Back housing of a lighted mirror, which tilts on a pole and folds down as a tray's lid. Datum: centre of its back face; y up, z toward the user; mm.

- Tilt axis: y −66.5, z −19.6. Pole eye 6.4 wide, a 12 x 1 washer each side; M4 x 20 screw with disc springs, 175 N; slips at 0.33 N m.
- Folded, the hinge lies in a channel 32 wide, whose end is 8 beyond the axis.
- LED board: ring 20 wide, 3.5 inside the outline, back at z 8, six 2.7 holes equally spaced.
- Mirror: 110 square, on tape at z 11.
- Diffuser: outline 165 square, R65, z 14. Lip 1.2 to 2.3 inside, down to z 12.2. Eight 12° hooks in the corners, from 14° and 64°; barbs 27.9 inside, tops z 4.5.
- Cable, 2.2, leaves at the lower edge with a 6.4 grommet; nothing may stand behind z 0 there.
- 100,000 a year.

The shell is a shallow ABS moulding, 14 mm deep with 1.8 mm walls. Its middle is raised to z = 11 mm as the mirror's seat and is hollow behind, so the wall stays even. The channel round it takes the LED board on six bosses and six ribs.

Two cheeks reach back to the tilt axis. They start 4.2 mm from the middle, which leaves room for the washers, and end at 11 mm, inside the channel. Pockets take the screw's head on one side and hold the nut in a hexagon on the other, each over a 1.8 mm web. The cheeks' roots are cored, and ribs tie them to the walls on both sides, because the hinge moment enters there.

The diffuser's lip lies in a rebate, and its barbs catch under eight ledges. Windows in the back let mould blades form these ledges without slides.

A trough in the back takes cable and grommet, so the lid closes over them.

CAD program (FreeCAD, mm):

```python
"""Rear shell. Back of the head: a channel for the LED board round the mirror's seat."""

from math import acos, atan2, cos, degrees, pi, radians, sin, sqrt, tan

import FreeCAD as App
import Part
from FreeCAD import Vector

SIZE, CORNER = 165, 65
FLAT = SIZE / 2 - CORNER  # half a straight side
WALL, RIB = 1.8, 1.1
DRAFT, FINE_DRAFT = 1, 0.5
RIM_Z = 42
BOSS_D = 5
PILOT_D = 1.7
FRICTION_T = 1
TILT_HOLE = 4.2
FOLD_Y = 70
FOLD_Z = 28
POLE_Y = 65
TUBE_TOP = (147, 149.5, 152, 158)
PLAY = 0.2
KNUCKLE_W, NECK_L = 6.4, 6.5
SHELL_H = 14
BAND_W = 27
MIRROR_T = 2
TAPE_T = 1
SEAT_INSET = 29.5
LIP = 1
SEAT_H = SHELL_H - MIRROR_T - TAPE_T
CATCH_Z = 4.6
HOOK_ARC = 12
HOOK_ANGLES = (14, 64)
EAR_IN, EAR_OUT, EAR_R = KNUCKLE_W / 2 + FRICTION_T, 11, 6.5
EAR_SEAT, EAR_ROOT = 6, 14  # floor of the screw's and the nut's pocket; length of a cheek's root
HINGE_Z = TUBE_TOP[3] + NECK_L
HINGE_UP = FOLD_Y + FOLD_Z - HINGE_Z  # so that the folded head covers the tray
HINGE_BACK = RIM_Z - FOLD_Z + FOLD_Y - POLE_Y + 0.6  # and just clears its rim
BOARD_Z = 8
BOARD_W = 20
LED_GROUPS = 6
NOTCH_X, NOTCH_W, NOTCH_H, NICHE_TURN, NICHE_L, NICHE_Z = -15, 3.4, 2.2, 25, 20, 5  # the cable's way out of the back
RELIEF_D = 6.4
RELIEF_NECK = 4.5
RELIEF_L = 7
RELIEF_HOLE = RELIEF_NECK - 0.3  # the housings squeeze the neck

ORIGIN, X_AXIS, Y_AXIS, Z_AXIS = Vector(0, 0, 0), Vector(1, 0, 0), Vector(0, 1, 0), Vector(0, 0, 1)


def location(x, y, turn=0):
    return App.Placement(Vector(x, y, 0), App.Rotation(Z_AXIS, turn))


NICHE = location(NOTCH_X, -SIZE / 2, NICHE_TURN)  # at the notch; its y points inward along the cable


def placed(shape, place):
    shape = shape.copy()
    shape.Placement = place * shape.Placement
    return shape


def polygon_face(points):
    return Part.Face(Part.makePolygon(points + points[:1]))


def rect(width, length, x=0, y=0):
    w, h = width / 2, length / 2
    return [(x - w, y - h), (x + w, y - h), (x + w, y + h), (x - w, y + h)]


def drafted(points, z, height, taper):
    """Prism on a convex, counterclockwise polygon, narrowing away from z."""
    inset = abs(height) * tan(radians(taper))
    start = [Vector(x, y, z) for x, y in points]
    end = []
    for before, corner, after in zip(start[-1:] + start[:-1], start, start[1:] + start[:1]):
        u = (corner - before).normalize()
        v = (after - corner).normalize()
        end.append(corner + (v - u) * (inset / u.cross(v).z) + Vector(0, 0, height))
    faces = [polygon_face(start[::-1]), polygon_face(end)]
    for k in range(len(start)):
        faces.append(polygon_face([start[k - 1], start[k], end[k], end[k - 1]]))
    return Part.makeSolid(Part.makeShell(faces))


def rounded(width, height, radius):
    x, y = width / 2 - radius, height / 2 - radius
    arcs = [
        Part.makeCircle(radius, Vector(cx, cy, 0), Z_AXIS, 90 * k, 90 * k + 90)
        for k, (cx, cy) in enumerate([(x, y), (-x, y), (-x, -y), (x, -y)])
    ]
    edges = []
    for arc, following in zip(arcs, arcs[1:] + arcs[:1]):
        edges += [arc, Part.makeLine(arc.Vertexes[-1].Point, following.Vertexes[0].Point)]
    return Part.Wire(edges)


def outline(inset, z, height, taper=0):
    """Block with the head's outline, narrowing away from z."""
    start = CORNER - inset
    end = start - abs(height) * tan(radians(taper))
    section = polygon_face([Vector(0, 0, z), Vector(start, 0, z), Vector(end, 0, z + height), Vector(0, 0, z + height)])
    corner = section.revolve(ORIGIN, Z_AXIS, 90).translated(Vector(FLAT, FLAT, 0))
    side = section.translated(Vector(FLAT, -FLAT, 0)).extrude(Vector(0, 2 * FLAT, 0))
    core = Part.makeBox(2 * FLAT, 2 * FLAT, abs(height), Vector(-FLAT, -FLAT, min(z, z + height)))
    around = [part.rotated(ORIGIN, Z_AXIS, 90 * k) for k in range(4) for part in (corner, side)]
    return core.fuse(around).removeSplitter()


def station(share, inset=BAND_W / 2):
    """A place on the ring, a share of the way round from the middle of its lower side; its y points inward."""
    bend = CORNER - BAND_W / 2
    quarter = 2 * FLAT + bend * pi / 2
    side, run = divmod(4 * quarter * share + FLAT, quarter)
    turn = degrees(max(run - 2 * FLAT, 0) / bend)
    return location(0, 0, 90 * side) * location(min(run - FLAT, FLAT), -FLAT, turn) * location(0, inset - CORNER)


def hooks(section):
    """A section of (inset, height) corners, swept through a short arc at each of the eight snap hooks."""
    hook = polygon_face([Vector(CORNER - inset, 0, z) for inset, z in section]).revolve(ORIGIN, Z_AXIS, HOOK_ARC)
    return [
        placed(hook, location(0, 0, 90 * k) * location(FLAT, FLAT, angle))
        for k in range(4)
        for angle in HOOK_ANGLES
    ]


def ear_side(out):
    """Side view of a cheek, at a distance out from where its draft begins."""
    inset = out * tan(radians(FINE_DRAFT))
    round_r, fillet_r = EAR_R + 0.05 - inset, 3 + inset
    fillet_y = sqrt((round_r + fillet_r) ** 2 - 3**2)  # the fillet's centre is at (-3, fillet_y)
    touch = round_r / (round_r + fillet_r)
    top = HINGE_BACK + 1
    lean = atan2(EAR_ROOT - EAR_R, top + 0.5)  # of the sloping edge
    reach = EAR_R * cos(lean) + 0.5 * sin(lean) - inset  # from the pivot to that edge
    meet = acos(reach / round_r) - lean  # where it leaves the round
    half = atan2(fillet_y, 3) / 2  # half the fillet's arc

    def point(y, z):
        return Vector(EAR_IN - 1 + out, HINGE_UP + y, z - HINGE_BACK)

    slope_top = point((reach + top * sin(lean)) / cos(lean), top)
    back_top = point(inset, top)
    fillet_start = point(inset, fillet_y)
    fillet_mid = point(-3 + fillet_r * cos(half), fillet_y - fillet_r * sin(half))
    fillet_end = point(-3 * touch, fillet_y * touch)
    round_end = point(round_r * cos(meet), round_r * sin(meet))
    return Part.Wire([
        Part.makeLine(slope_top, back_top),
        Part.makeLine(back_top, fillet_start),
        Part.Arc(fillet_start, fillet_mid, fillet_end).toShape(),
        Part.Arc(fillet_end, point(0, -round_r), round_end).toShape(),
        Part.makeLine(round_end, slope_top),
    ])


def ears():
    """The two cheeks of the head's hinge. They are cut back to the pivot's line on their lower side (-y), so that they clear the tray's rim as the lid lifts."""
    side = Part.makeLoft([ear_side(0), ear_side(EAR_OUT)], True)
    width = EAR_OUT - EAR_IN + 2 * HINGE_BACK * tan(radians(FINE_DRAFT))
    root = rect(width, 3 * EAR_ROOT, (EAR_IN + EAR_OUT) / 2, HINGE_UP)
    ear = drafted(root, 0, -HINGE_BACK - 2 * EAR_R, FINE_DRAFT).common(side)
    return [ear, ear.mirror(ORIGIN, X_AXIS)]


def hexagon(apothem, z):
    r = apothem / cos(pi / 6)
    return Part.makePolygon([Vector(r * cos(k * pi / 3), r * sin(k * pi / 3), z) for k in (0, 1, 2, 3, 4, 5, 0)])


def pivot_pocket(side):
    """Hole through one cheek, with a round pocket for the screw's head on the right and a hexagon for the nut on the left."""
    spread = EAR_OUT * tan(radians(DRAFT))
    if side > 0:
        seat = Part.makeCone(4.7, 4.7 + spread, EAR_OUT, Vector(0, 0, EAR_SEAT))
    else:
        seat = Part.makeLoft([hexagon(3.6, EAR_SEAT), hexagon(3.6 + spread, EAR_SEAT + EAR_OUT)], True)
    pocket = Part.makeCylinder(TILT_HOLE / 2, EAR_SEAT).fuse(seat)
    return pocket.rotated(ORIGIN, Y_AXIS, 90 * side).translated(Vector(0, HINGE_UP, -HINGE_BACK))


def niche(wall=0):
    """Trough in the head's back, in which strain relief and cable lie when it is folded; grown by a wall."""
    wide, narrow, end, tip = RELIEF_D / 2 + PLAY + wall, NOTCH_W / 2 + wall, NICHE_L + wall, NICHE_L - RELIEF_L - 0.5
    profile = [
        (-2, 0), (end, 0), (end, BOARD_Z), (tip - wall, BOARD_Z),
        (tip - wall, BOARD_Z - WALL + 0.9 * wall), (2, NOTCH_H + wall), (-2, NOTCH_H + wall),
    ]
    side = polygon_face([Vector(-2 * wide, y, z) for y, z in profile]).extrude(Vector(4 * wide, 0, 0))
    plan = [(narrow, -2), (wide, tip), (wide, end), (-wide, end), (-wide, tip), (-narrow, -2)]
    return placed(drafted(plan, 0, BOARD_Z, DRAFT).common(side), NICHE)


def edges_at(shape, z):
    return [edge for edge in shape.Edges if abs(edge.CenterOfMass.z - z) < 0.1]


WINDOW = [(BAND_W + 0.1, 0), (SEAT_INSET - 0.1, 0), (SEAT_INSET - 0.2, CATCH_Z), (BAND_W + 0.3, CATCH_Z)]

cheeks, windows, pockets = ears(), hooks(WINDOW), [pivot_pocket(side) for side in (1, -1)]
trough = niche()
hump = niche(WALL).common(outline(LIP, WALL / 2, SHELL_H))
ledges = hooks([(BAND_W + 0.3, CATCH_Z), (SEAT_INSET + 1, CATCH_Z), (SEAT_INSET + 1, CATCH_Z + 2.5), (BAND_W + 1, CATCH_Z + 2.5), (BAND_W + 0.3, CATCH_Z + 1)])

shell = outline(0, SHELL_H, -SHELL_H, DRAFT)
shell = shell.makeFillet(1.5, edges_at(shell, 0))
shell = shell.cut(outline(WALL, SHELL_H, WALL - SHELL_H, DRAFT))
shell = shell.fuse(hump)
shell = shell.makeFillet(0.6, edges_at(shell, WALL))

# rebate for the diffuser
shell = shell.cut(outline(LIP, SHELL_H, -2))

# raised seat of the mirror, hollow behind
shell = shell.fuse(outline(SEAT_INSET - 0.4, WALL, SEAT_H - WALL, 3))
shell = shell.cut(outline(SEAT_INSET - 0.4 + WALL, 0, SEAT_H - WALL, 3))
shell = shell.fuse(ledges).cut(windows)

# bosses and ribs under the LED board
bosses = [station(k / LED_GROUPS).Base for k in range(LED_GROUPS)]
ribs = [station((k + 0.5) / LED_GROUPS) for k in range(LED_GROUPS)]
boss_h = BOARD_Z - WALL
boss_top = BOSS_D / 2 - boss_h * tan(radians(DRAFT))
shell = shell.fuse([Part.makeCone(BOSS_D / 2, boss_top, boss_h, base + Vector(0, 0, WALL)) for base in bosses])
rib = drafted(rect(RIB + 0.1, BOARD_W / 2), WALL, BOARD_Z - WALL, DRAFT)
shell = shell.fuse([placed(rib, place) for place in ribs])
shell = shell.cut([Part.makeCylinder(PILOT_D / 2, boss_h + 0.3, base + Vector(0, 0, WALL - 0.3)) for base in bosses])
shell = shell.fuse(cheeks)

# ribs tie the cheeks to both walls
ties = [
    (x + dx, (SEAT_INSET + WALL - SIZE) / 2)
    for x in (-(EAR_IN + EAR_OUT) / 2, (EAR_IN + EAR_OUT) / 2)
    for dx in (-(EAR_OUT - EAR_IN - WALL + PLAY) / 2, (EAR_OUT - EAR_IN - WALL + PLAY) / 2)
]
shell = shell.fuse([drafted(rect(RIB + 0.1, SEAT_INSET - 0.5, x, y), WALL, BOARD_Z - WALL - 1, DRAFT) for x, y in ties])

for x in (-(EAR_IN + EAR_OUT) / 2, (EAR_IN + EAR_OUT) / 2):  # coring
    sections = [
        rounded(wide, long, 1).translated(Vector(x, HINGE_UP + WALL + long / 2, z))
        for z, wide, long in ((WALL, 3.5, EAR_ROOT - 3), (EAR_R - HINGE_BACK, 3.1, EAR_R - 1))
    ]
    shell = shell.cut(Part.makeLoft(sections, True))

for pocket in pockets:
    shell = shell.cut(pocket)
shell = shell.cut(trough)

# slot for the relief's neck, which the LED board closes
r, y, top = RELIEF_HOLE / 2, NICHE_L - 0.5, NICHE_Z + 2 * RELIEF_HOLE
bottom = Part.Arc(Vector(-r, y, NICHE_Z), Vector(0, y, NICHE_Z - r), Vector(r, y, NICHE_Z)).toShape()
sides = Part.makePolygon([Vector(r, y, NICHE_Z), Vector(r, y, top), Vector(-r, y, top), Vector(-r, y, NICHE_Z)])
neck = Part.Face(Part.Wire([bottom] + sides.Edges)).extrude(Vector(0, WALL + 1, 0))
shell = shell.cut(placed(neck, NICHE))

result = shell.removeSplitter()
Part.show(result)
```
